The driven wheels of an indoor factory vehicle need a tread that grips painted or bare concrete and cannot creep on its rim. Datum: the wheel's inner face.

- Wheel: 135 mm over the tread.
- Iron core, 50 mm wide: 108 mm diameter for 5 mm at each edge, 120 mm over the middle 40 mm, with 0.5 mm chamfers on that step.
- A chain runs 4.5 mm inboard of the datum.
- Load: 355 N in service, 1000 N for a moment; drive torque up to 9.7 N m.
- Speed 0.7 m/s, with turning on the spot.
- Two shifts a day, dust, no oil.
- 800 a year.

Turning on the spot scrubs the tread, so the material is a polyurethane of 93 Shore A, hard enough to carry the load and still grip. It is injected round the finished core, which is blasted and primed so that the two bond.

The tread fills the space between core and wheel diameter. It is 7.5 mm thick over the raised middle and 13.5 mm at the edges, where it wraps down over both steps. These flanks key the tyre against side forces, so the bond does not have to hold them alone.

The tyre is 50 mm wide, flush with the core, which keeps the full 4.5 mm to the chain. Both outer corners have a 4 mm radius, so the edge rolls over floor joints and does not tear there. At 9.7 N m the tread passes only 9.7 / 0.0675 = 144 N to the floor.

The model, in build123d:

```python
"""Tyre."""

from build123d import *

EDGE = 0.5                                  # chamfer on the core's two steps
WHEEL_D, WHEEL_W, TYRE_R = 135, 50, 4
CORE_D = 108
CROWN_D = 120
SIDEWALL = 5


def rounded(corners, plane=Plane.XY):
    """An outline through corners (x, y) or (x, y, radius)."""
    with BuildSketch() as sketch:
        with BuildLine():
            Polyline([c[:2] for c in corners], close=True)
        make_face()
        for x, y, radius in (c for c in corners if len(c) == 3):
            fillet(sketch.vertices().sort_by_distance((x, y, 0))[0], radius)
    face = sketch.sketch.face()
    return plane * (face if face.normal_at().Z > 0 else -face)


def contour(steps, edge=EDGE, inside=False):
    """Points (r, z) along turned steps [(diameter, end)] that begin at z = 0, with each proud corner chamfered."""
    way, points = (1 if inside else -1), []
    for k, (d, end) in enumerate(steps):
        start = steps[k - 1][1] if k else 0
        proud = [d > 0 and (not 0 <= n < len(steps) or way * (steps[n][0] - d) > 2 * edge) for n in (k - 1, k + 1)]
        points += [(d / 2 + way * edge, start), (d / 2, start + edge)] if proud[0] else [(d / 2, start)]
        points += [(d / 2, end - edge), (d / 2 + way * edge, end)] if proud[1] else [(d / 2, end)]
    return points


CROWN = contour([(CORE_D, SIDEWALL), (CROWN_D, WHEEL_W - SIDEWALL), (CORE_D, WHEEL_W)])[2:-2]

tread = [(WHEEL_D / 2, WHEEL_W, TYRE_R), (WHEEL_D / 2, 0, TYRE_R)]
with BuildPart() as tyre:
    revolve(rounded([(CORE_D / 2, 0), *CROWN, (CORE_D / 2, WHEEL_W), *tread], Plane.XZ), Axis.Z)

result = tyre.part
```
